- Middle wheel of a servo gear train, turning round a fixed pillar that stands inside it.
- Datum: its axis, and the underside of its teeth as Z 0.
- Driven by a steel pinion of 15 teeth, module 0.3, 20°, shift +0.3, at 9.0 mm centres, teeth from Z -0.5 to 1.4. Ratio 3:1.
- Pillar: 7.14 diameter up to Z 1.5, then a 4.2 boss up to Z 3.6.
- Drives a steel pinion above it, whose 4.015 knurled shank enters from the top. The shank's shoulder is at Z 5.4 and its end at Z 3.65.
- Another pinion, 6.64 over its tips, stands 9.0 mm from the axis, from Z 2.0 upward.
- Stall load 13 N at the teeth; about 1,800 rpm, reversing; greased.
- 20,000 a year.

The drive comes in low, but the shank can only be held above the pillar. The wheel is therefore a hat: teeth on the brim, hub in the crown.

The brim has 45 teeth, shifted -0.3 to suit the pinion at 9.0 mm, and is 1.4 wide. Its tips are 13.92 across. At that width the crown would strike the neighbouring pinion, since 6.96 + 3.32 is more than 9.0. The crown is therefore 10.2 across, which leaves 0.58.

Inside, an 8.0 bore clears the pillar by 0.4 and leaves a crown wall of 1.1. It is 3.8 deep, 0.2 above the boss. The roof is 1.6 thick, up to the shoulder at Z 5.4, and its 4.0 bore gives a 0.015 press on the knurl. The shank's end stays 0.15 proud to take the thrust.

All of it is round, so it is turned from 7075 bar and hobbed. The alloy keeps inertia low, and hard anodising protects the teeth.

The model, in build123d:

```python
"""Second wheel. Hat-shaped, to stand over the fixed pillar."""

import math
from build123d import *

STAGES = {1: (0.3, 12, 48, 1.2), 2: (0.3, 15, 45, 1.4), 3: (0.4, 13, 32, 2.0), 4: (0.4, 14, 40, 3.5)}
PRESSURE_ANGLE, SHIFT = 20, 0.3
BACKLASH = {1: 0.04, 2: 0.015, 3: 0.01, 4: 0.01}  # off the thickness of each tooth, by stage
EDGE = 0.15
SHANK_D = {1: 3.6, 2: 4, 3: 4.4}
HAT_D, HAT_BORE, HAT_H, HAT_DEPTH = 10.2, 8, 5.4, 3.8


def level(z, down=False):
    return Plane((0, 0, z), x_dir=(1, 0, 0), z_dir=(0, 0, -1 if down else 1))


def section(points):
    """A polygon in the XZ plane."""
    with BuildSketch(Plane.XZ) as sketch:
        with BuildLine():
            Polyline(*points, close=True)
        make_face()
    return sketch.sketch


def tip_d(gear):
    module, teeth, shift, _ = gear
    return module * (teeth + 2 + 2 * shift)


def wheel_of(stage):
    return STAGES[stage][0], STAGES[stage][2], -SHIFT, BACKLASH[stage]


def tooth_gaps(z, gear):
    """The spaces between involute teeth; a tooth points along +X."""
    module, teeth, shift, backlash = gear
    a = math.radians(PRESSURE_ANGLE)
    pitch = module * teeth / 2
    base, root, tip = pitch * math.cos(a), pitch - module * (1.25 - shift), tip_d(gear) / 2
    thickness = module * (math.pi / 2 + 2 * shift * math.tan(a)) - backlash
    start, end = max(base, root), tip + 0.1 * module

    def flank(r, side):
        roll = math.acos(min(base / r, 1))
        half_tooth = thickness / (2 * pitch) + math.tan(a) - a - math.tan(roll) + roll
        turn = math.pi / teeth + side * (math.pi / teeth - half_tooth)
        return r * math.cos(turn), r * math.sin(turn)

    with BuildSketch(mode=Mode.PRIVATE) as gap:
        with BuildLine():
            for side in (1, -1):
                ThreePointArc(flank(start, side), flank((start + end) / 2, side), flank(end, side))
                if root < base:
                    Line(flank(root, side), flank(start, side))
            Line(flank(root, 1), flank(root, -1))
            Polyline(flank(end, 1), Vector(flank(end, 1)) * 1.05, Vector(flank(end, -1)) * 1.05, flank(end, -1))
        make_face()
    with BuildSketch(level(z)) as gaps:
        with PolarLocations(0, teeth):
            add(gap.sketch)
    return gaps.sketch


rim, face, bore = tip_d(wheel_of(2)) / 2, STAGES[2][3], SHANK_D[2] / 2
with BuildPart() as wheel:
    revolve(section([(HAT_BORE / 2, 0), (rim, 0), (rim, face), (HAT_D / 2, face), (HAT_D / 2, HAT_H - 0.3), (HAT_D / 2 - 0.3, HAT_H),
                     (bore + EDGE, HAT_H), (bore, HAT_H - EDGE), (bore, HAT_DEPTH), (HAT_BORE / 2, HAT_DEPTH)]), Axis.Z)
    extrude(tooth_gaps(0, wheel_of(2)), face, mode=Mode.SUBTRACT)

result = wheel.part
```
